This yoke joins a serrated shaft to the cross of a steering joint, and 60,000 are needed a year by a shop that cannot fold plate over 2.5 mm double. Measured from the cross's centre, two bearing cups of 16.05 mm lie across the shaft axis with their rims 20 mm out, and must never back out; the cross, 37 mm over its trunnions, has to go in before them; the shaft (36 teeth, 14.75 mm at the roots, 15.37 pitch, 15.85 over the tips) ends 22.5 mm along, and an M8 x 28 bolt with a 14.8 mm washer crosses its groove 38.5 mm along and 10.7 mm off the axis. It works outdoors, carries 35 N m each way for life and 115 N m at times, which puts 3,750 N on each cup 15.4 mm from the axis, and must end within 49 mm of the centre.

Ears of 2.5 mm plate would see twice the stress worked out below, so I forge the yoke in C45 with 3.5 degrees of draft. The ears are 7 mm thick at the crown and about 22 mm wide at 17 mm from the centre, where they start to thicken into the hub. Counted as 5 mm thick, they see 3,750 × 17 / (5 × 22² / 6) = 158 MPa. A 5 mm blend eases the corner where the torque passes into hub and lugs.

Near their tips the ears' inner faces slope away by 18 degrees, so the tilted cross can swing in. The 16 mm seats hold the cups 0.05 mm tight, and four stakes lap each rim.

The hub has 5 mm of wall outside the teeth, a 3 mm slit and a countersunk mouth. Its bore is broached 0.02 mm clear of the shaft's flanks, which the bolt closes. The far lug is tapped and the near one drilled 8.4 mm and spot-faced. A sawn slot in each lug's end slants to leave about 4 mm of steel beside the bolt's holes.

CAD program (FreeCAD, mm):

```python
"""Clamp yoke."""

import FreeCAD as App
import Part
from FreeCAD import Vector
from math import asin, cos, radians, sin, sqrt, tan

EAR_R, EAR_TIP, BORE, BORE_SINK = 12.5, 11.5, 16, 17.4  # tip radius, reach past the cross, cup seat, and the countersink that leads the cup in
STAKE_W, STAKE_PITCH, STAKE_IN, STAKE_OUT, STAKE_DEPTH = 1.5, 4.2, 6.7, 10, 0.7
LENGTH, HUB_R = 48, 13
FLARE_X, BLEND_R, KNEE_R, CROWN_R = 29, 6, 7, 50  # the flare blends out of the hub, bends into the ear, and the ear is curved across
EAR_OUT, EAR_IN, NECK_X, NECK_W, NECK_FILLET = 21.5, 14.5, 20, 10.5, 7  # faces and waist of an ear
RELIEF_X, RELIEF_ANGLE = -1.5, 18  # past the cup's loaded flanks the inner face slopes away, to let the cross in
LUG_X, LUG_H, CREST_R, LUG_CORNER, SLIT = 26, 22, 5.6, 6, 3
DRAFT, EDGE_R, FACING = 3.5, 1.5, 2
LUG_BLEND = 5  # where the ears run into hub and lugs, and the torque turns the corner
GAP_ROWS = (-24, 21, (26, 9), 28), (0, 17, (20.5, 11), 23.5), (16, 18, (22, 11.5), 25)  # y, end of the ear, corner (x, z), crotch
GAP_FILLET = 5
BOLT_X, BOLT_Y, BOLT_HOLE = 38.5, -10.7, 8.4  # the bolt cuts across the bore's edge and locks a grooved shaft
SEAT_D, SEAT_Z = 17.5, 11.5  # spot face
SEAM_W, SEAM_Z = 1.2, 7  # the lugs' seams are sawn into their ends
SEAM_Y, SEAM_ANGLE = -6.5, 13  # a seam's floor slants out of the end face here, and leaves half a diameter of steel beside the bolt
TEETH, TOOTH_ANGLE = 36, 80
BORE_TEETH = (14.85, 15.43, 16)
BROACH_HOLE, MOUTH_D = 14.5, 17.2  # drilled and countersunk before it is broached
CUP_TOP = 20
THREAD = 8
EAR_SIDES = 1, -1  # towards +z and -z


def rounded(points, radius, corner):
    """The edges of a path with the chosen corners rounded. Its two ends stay sharp."""
    edges, start = [], points[0]
    for before, point, after in zip(points, points[1:], points[2:]):
        end = point
        if corner(point):
            back, on = (before - point).normalize(), (after - point).normalize()
            half = back.getAngle(on) / 2
            end = point + back * (radius / tan(half))
            middle = point + (back + on).normalize() * (radius / sin(half) - radius)
            leave = point + on * (radius / tan(half))
        edges.append(Part.LineSegment(start, end).toShape())
        start = end
        if corner(point):
            edges.append(Part.Arc(end, middle, leave).toShape())
            start = leave
    edges.append(Part.LineSegment(start, points[-1]).toShape())
    return edges


def midpoint(edge):
    return edge.valueAt((edge.FirstParameter + edge.LastParameter) / 2)


def new_edges(body, *parts):
    """The edges of a body that none of the parts it was made from had."""
    old = Part.makeCompound([e for part in parts for e in part.Edges if not e.Degenerated])
    return [
        e for e in body.Edges
        if not e.Degenerated and old.distToShape(Part.Vertex(midpoint(e)))[0] > 0.001
    ]


def merged(shape):
    """The shape with its split faces and edges joined up, those of cones and tori too."""
    unify = Part.ShapeUpgrade.UnifySameDomain(shape)
    unify.build()
    return unify.shape()


def serration(minor, pitch, major):
    """The corners of all the teeth, round the axis. On the pitch circle, tooth and gap are equally wide."""
    flank = radians(TOOTH_ANGLE / 2)
    root, tip = [(d / 2, asin(pitch / d * sin(flank + radians(90 / TEETH))) - flank) for d in (minor, major)]
    corners = [(r, radians(360 * k / TEETH) + side * half) for k in range(TEETH) for side, (r, half) in ((-1, root), (-1, tip), (1, tip), (1, root))]
    return [Vector(0, r * cos(a), r * sin(a)) for r, a in corners]


def fork_gap():
    """The room between the clamp yoke's ears, drafted both ways from the parting at y = 0."""
    rows = []
    for y, ear_end, (x, z), crotch in GAP_ROWS:
        half, mouth = EAR_IN + abs(y) * tan(radians(DRAFT)), -EAR_TIP - 1
        wide = half + (RELIEF_X - mouth) * tan(radians(RELIEF_ANGLE))
        row = [Vector(px, y, pz) for px, pz in (
            (mouth, -wide), (RELIEF_X, -half), (ear_end, -half), (x, -z), (crotch, 0),
            (x, z), (ear_end, half), (RELIEF_X, half), (mouth, wide), (mouth, -wide),
        )]
        rows.append(Part.Wire(rounded(row, GAP_FILLET, lambda p: p.x > -EAR_TIP)))
    return Part.makeLoft(rows, True, True)


def fork():
    """Two crowned ears on a 45 degree flare."""
    root, sunk, reach = FLARE_X + 5, 0.3, 28
    flare = [Vector(x, y, 0) for x, y in (
        (-EAR_R, 0), (root, 0), (root, HUB_R - sunk), (FLARE_X + sunk, HUB_R - sunk),
        (FLARE_X + HUB_R - reach, reach), (-EAR_R, reach), (-EAR_R, 0),
    )]
    flare = Part.Wire(rounded(flare, BLEND_R, lambda p: FLARE_X < p.x < root - 1))
    ears = Part.Face(flare).revolve(Vector(0, 0, 0), Vector(1, 0, 0), 360)

    half = 1.5 * EAR_R
    shoulder = EAR_OUT - CROWN_R + sqrt(CROWN_R**2 - half**2)
    a, b, c, d = [
        Vector(-LENGTH, y, z)
        for y, z in ((half, -shoulder), (half, shoulder), (-half, shoulder), (-half, -shoulder))
    ]
    crown = Part.Wire([
        Part.LineSegment(a, b).toShape(),
        Part.Arc(b, Vector(-LENGTH, 0, EAR_OUT), c).toShape(),
        Part.LineSegment(c, d).toShape(),
        Part.Arc(d, Vector(-LENGTH, 0, -EAR_OUT), a).toShape(),
    ])
    crown = Part.Face(crown).extrude(Vector(2 * LENGTH, 0, 0))
    ears = merged(ears.common(crown))
    knees = [e for e in ears.Edges if abs(midpoint(e).z) > EAR_OUT - 1 and midpoint(e).x > 0]
    ears = ears.makeFillet(KNEE_R, knees)

    tip_x, tip_y = EAR_R - EAR_TIP + EAR_R * cos(radians(84)), EAR_R * sin(radians(84))
    outline = [Vector(x, y, -reach) for x, y in (
        (tip_x, -tip_y), (NECK_X, -NECK_W), (LUG_X, -NECK_W), (FLARE_X, -LUG_H),
        (LENGTH, 0), (FLARE_X, HUB_R + 1), (NECK_X + 2, NECK_W), (tip_x, tip_y),
    )]
    tip = Part.Arc(outline[-1], Vector(-EAR_TIP, 0, -reach), outline[0]).toShape()
    side = Part.Wire(rounded(outline, NECK_FILLET, lambda p: NECK_X - 1 < p.x < LUG_X + 1) + [tip])
    side = Part.Face(side).extrude(Vector(0, 0, 2 * reach))
    trimmed = merged(ears.common(side))
    ears = trimmed.makeFillet(EDGE_R, new_edges(trimmed, ears, side))

    gap = fork_gap()
    forked = merged(ears.cut(gap))
    return forked.makeFillet(EDGE_R / 2, new_edges(forked, ears, gap))


def forged_yoke():
    """The clamp yoke as forged: fork, hub and two round-crested lugs, with stock on the end."""
    draft, flank, turn = radians(DRAFT), LUG_H - CREST_R - 0.4, 153
    back = Vector(0, -HUB_R * sin(draft), HUB_R * cos(draft))
    flank_end = back - Vector(0, cos(draft), sin(draft)) * flank
    centre = flank_end + Vector(0, sin(draft), -cos(draft)) * CREST_R
    crest_mid, crest_end = [
        centre + Vector(0, cos(radians(a)), sin(radians(a))) * CREST_R
        for a in (90 + DRAFT + turn / 2, 90 + DRAFT + turn)
    ]
    valley = crest_end.y + crest_end.z * tan(radians(DRAFT + turn - 90) / 2)
    low_back, low_flank_end, low_mid, low_end = [
        Vector(0, p.y, -p.z) for p in (back, flank_end, crest_mid, crest_end)
    ]
    profile = Part.Wire([
        Part.Arc(low_back, Vector(0, HUB_R, 0), back).toShape(),
        Part.LineSegment(back, flank_end).toShape(),
        Part.Arc(flank_end, crest_mid, crest_end).toShape(),
        Part.Arc(crest_end, Vector(0, valley, 0), low_end).toShape(),
        Part.Arc(low_end, low_mid, low_flank_end).toShape(),
        Part.LineSegment(low_flank_end, low_back).toShape(),
    ])
    yoke = Part.Face(profile).extrude(Vector(LENGTH + 2 * FACING, 0, 0))

    side = [Vector(x, y, -2 * HUB_R) for x, y in (
        (LUG_X, -NECK_W), (FLARE_X, -LUG_H - 1), (LENGTH - LUG_CORNER - 1, -LUG_H - 1), (LENGTH + FACING / 2, LUG_CORNER - LUG_H),
        (LENGTH + FACING, 0), (LENGTH + FACING / 2, HUB_R + 1), (FLARE_X, HUB_R + 1), (LUG_X, -NECK_W),
    )]
    side = Part.Wire(rounded(side, 2 * LUG_CORNER, lambda p: p.x > BOLT_X and p.y < -LUG_H))
    side = Part.Face(side).extrude(Vector(0, 0, 4 * HUB_R))
    trimmed = merged(yoke.common(side))
    lug_edges = [
        e for e in new_edges(trimmed, yoke, side)
        if midpoint(e).x < BOLT_X and midpoint(e).y < -NECK_W
    ]
    yoke = trimmed.makeFillet(EDGE_R, lug_edges)

    ears = fork()
    joined = merged(yoke.fuse(ears))
    return joined.makeFillet(LUG_BLEND, new_edges(joined, yoke, ears))


def sunk_hole(mouth, direction, diameter, sink, depth):
    """A hole with a 90 degree countersink, as a solid to cut away."""
    hole = Part.makeCylinder(diameter / 2, depth, mouth, direction)
    return hole.fuse(Part.makeCone(sink / 2, 0, sink / 2, mouth, direction))


def clamp_yoke_blank():
    """The forging machined, before it is staked."""
    stock = Part.makeBox(3 * FACING, 4 * LUG_H, 4 * LUG_H, Vector(LENGTH, -2 * LUG_H, -2 * LUG_H))
    yoke = forged_yoke().cut(stock)
    for side in EAR_SIDES:
        yoke = yoke.cut(sunk_hole(Vector(0, 0, side * EAR_OUT), Vector(0, 0, -side), BORE, BORE_SINK, EAR_OUT))
    yoke = yoke.cut(sunk_hole(Vector(LENGTH, 0, 0), Vector(-1, 0, 0), BROACH_HOLE, MOUTH_D, LENGTH - NECK_X))

    corners = serration(*BORE_TEETH)
    teeth = Part.Face(Part.makePolygon(corners + corners[:1])).extrude(Vector(LENGTH, 0, 0))
    slit = Part.makeBox(LENGTH, 2 * LUG_H, SLIT, Vector(0, -2 * LUG_H, -SLIT / 2))
    yoke = yoke.cut(teeth.fuse(slit))

    thread = Part.makeCylinder(THREAD / 2, 2 * EAR_OUT, Vector(BOLT_X, BOLT_Y, -EAR_OUT))
    clearance = Part.makeCylinder(BOLT_HOLE / 2, EAR_OUT, Vector(BOLT_X, BOLT_Y, 0))
    seat = Part.makeCylinder(SEAT_D / 2, EAR_OUT, Vector(BOLT_X, BOLT_Y, SEAT_Z))
    yoke = yoke.cut(thread).cut(clearance).cut(seat)

    for z in (SEAM_Z, -SEAM_Z):
        seam = Part.makeBox(LUG_CORNER, LUG_H, SEAM_W, Vector(0, -LUG_H, z - SEAM_W / 2))
        seam.rotate(Vector(0, 0, 0), Vector(0, 0, 1), -SEAM_ANGLE)
        seam.translate(Vector(LENGTH, SEAM_Y, 0))
        yoke = yoke.cut(seam)
    return yoke


def stakes(side, start, height):
    """The four stake marks of an ear, as prisms."""
    marks = []
    bottom = min(side * start, side * (start + height))
    for x in (-STAKE_OUT, STAKE_IN):
        for y in (-STAKE_PITCH / 2, STAKE_PITCH / 2):
            mark = Part.makeBox(STAKE_OUT - STAKE_IN, STAKE_W, height, Vector(x, y - STAKE_W / 2, bottom))
            upright = [e for e in mark.Edges if abs(e.tangentAt(e.FirstParameter).z) > 0.9]
            marks.append(mark.makeFillet(0.5, upright))
    return marks


yoke = clamp_yoke_blank()
for side in EAR_SIDES:
    floor = EAR_OUT - STAKE_DEPTH
    yoke = yoke.fuse(stakes(side, CUP_TOP, floor - CUP_TOP)).cut(stakes(side, floor, EAR_OUT))

result = merged(yoke)
Part.show(result)
```
